Two angular contact bearings hold the output shaft of a swivel unit, and this nut on the shaft's tail sets their preload of about 300 N and holds the shaft against a pull of 2,900 N. Taking the outer face of the rear inner ring as datum, the ring is 25 mm inside and 30.4 mm outside, the shaft's M24 × 1 thread runs from 0 to 5 mm, a lip seal for a 35 mm shaft has its lips at 1.8 and 3 mm in a 42 mm housing bore, and the host's flat plate lies at 5.5 mm. Coolant can reach the outside; 1,000 are needed a year.

With 5.5 mm to the host's plate, nut and seal cannot stand one behind the other. The nut's outside therefore serves as the seal's track: 35 mm across, ground, and full size from 0.6 to 3.7 mm, which covers both lips. A taper beyond it leads the seal on.

It is turned from 42CrMo4. All 5 mm of height is threaded, and 2,900 N over π × 24 × 5 mm is only 8 MPa. A step 30.4 mm across touches the inner ring alone, so the nut cannot rub on the outer ring.

There is no room for a hexagon, so four 2.5 mm holes in the end face take a pin socket. Threadlocker holds the light preload setting and closes the leak path along the thread.

CAD program (build123d, mm):

```python
"""Bearing nut."""

from math import radians, tan
from build123d import *

THICK = 69  # of the housing along the shaft; REAR_AT, REAR_OUT and TAIL_END count from its middle
EDGE = 0.3
REAR_BEARING = (25, 42, 9)
REAR_AT = 20
TAIL_SEAL = (35, 42, 4)
SEAL_LEAD = 1.3
TAIL_THREAD = 24
RING_FACE_D, RING_HOLE, RING_CIRCLE, RING_HOLE_DEPTH = 30.4, 2.5, 29, 2.5  # the bearing nut bears on the inner ring alone, and takes a four-pin socket
TAIL_END = 0.5 - THICK / 2
REAR_OUT = REAR_AT + REAR_BEARING[2]
RING_H = -REAR_OUT - TAIL_END


def half_section(points):
    """A closed (r, z) outline, to be revolved about z."""
    with BuildSketch(Plane.XZ) as sketch:
        Polygon(*points, align=None)
    return sketch.sketch


def point_length(d):
    return d / 2 / tan(radians(59))


def stepped_hole(*steps, mouth=0, point=True):
    """The room of a hole that goes down from z = 0 in steps of (diameter, depth)."""
    r = steps[0][0] / 2
    outline, top = [(0, 0)] + ([(r + mouth, 0)] if mouth else []), mouth
    for d, depth in steps:
        outline += [(d / 2, -top), (d / 2, -depth)]
        top = depth
    with BuildPart() as room:
        revolve(half_section(outline + [(0, -top - point * point_length(steps[-1][0]))]), Axis.Z)
    return room.part


def ring_outline(stock=0):
    """The bearing nut's outside as (r, z), from the face on the inner ring: step, seal track, lead-in."""
    face, track = RING_FACE_D / 2, TAIL_SEAL[0] / 2
    return [(face, 0), (face + EDGE, EDGE), (track - EDGE, EDGE), (track + stock, 2 * EDGE + stock), (track + stock, RING_H - SEAL_LEAD - 2 * stock), (track - SEAL_LEAD / 2, RING_H)]


with BuildPart() as nut:
    revolve(half_section([(TAIL_THREAD / 2, 0), *ring_outline(), (TAIL_THREAD / 2, RING_H)]), Axis.Z)
    with Locations((0, 0, RING_H)), PolarLocations(RING_CIRCLE / 2, 4):
        add(stepped_hole((RING_HOLE, RING_HOLE_DEPTH)), mode=Mode.SUBTRACT)

result = nut.part
```
